Thin-film labs need a rigid round substrate whose coated face stays flat; its films are compared with those on ordinary silicon wafers. It lies loose in a stainless pocket. Measured from the pocket's axis and flat floor, the wall is 51.1 to 52.3 mm in diameter and the corner radius at the floor is up to 0.2 mm; play on the diameter may reach 2 mm. A ring may press on the outer 2 mm of the top with 200 N.

A film pulling at 1 N/mm may bow the middle 40 mm by 150 nm at most, and the stage carries 45 g. The coated face needs 2 nm rms roughness and must be recognisable by eye; crystal direction need not be marked. Expect high vacuum, -50 to 400 °C and dilute HF. We need 2,000 a year.

Comparing films with those on ordinary wafers settles the material: single-crystal silicon, which also stands the HF and the heat. It is brittle, so I slice it from rod, then grind, lap and polish.

Bow sets the thickness. With an in-plane stiffness of 180,000 N/mm², 3 × 1 × 20² / (180,000 × 8²) gives 104 nm at 8 mm; 6 mm would give 185 nm. The mass comes to 37.8 g, while 10 mm would pass 45 g.

A diameter of 50.8 mm leaves 0.3 mm of play in the smallest pocket and 1.5 mm in the largest. The rim is fully round, since no direction needs marking.

Both edges have 0.3 mm chamfers at 45°. The lower one clears the pocket's corner radius, and the upper one protects the mirror's edge yet leaves the ring a 1.7 mm land. The top is polished to a mirror; the back is lapped flat and left matt, which tells the sides apart.

The model, in CadQuery:

```python
"""Wafer. One crystal, with its polished front face up."""

import cadquery as cq

DIAMETER = 50.8  # rim: 2 inch wafer diameter of SEMI M1, for a standard wafer pocket
THICKNESS = 8.0  # extra thick: the standard wafer has 0.28, so this one lies in pockets, not in cassette slots
FRONT_CHAMFER = 0.3  # at 45 degrees; keeps the edge of the mirror face from chipping
BACK_CHAMFER = FRONT_CHAMFER  # leads the wafer into its pocket

# The back is the seat: flat, finely lapped and left matt
wafer = (
    cq.Workplane("XY")
    .circle(DIAMETER / 2)  # no orientation flat or notch
    .extrude(THICKNESS)
    .faces(">Z")
    .edges()
    .chamfer(FRONT_CHAMFER)
    .faces("<Z")
    .edges()
    .chamfer(BACK_CHAMFER)
)

result = wafer
```
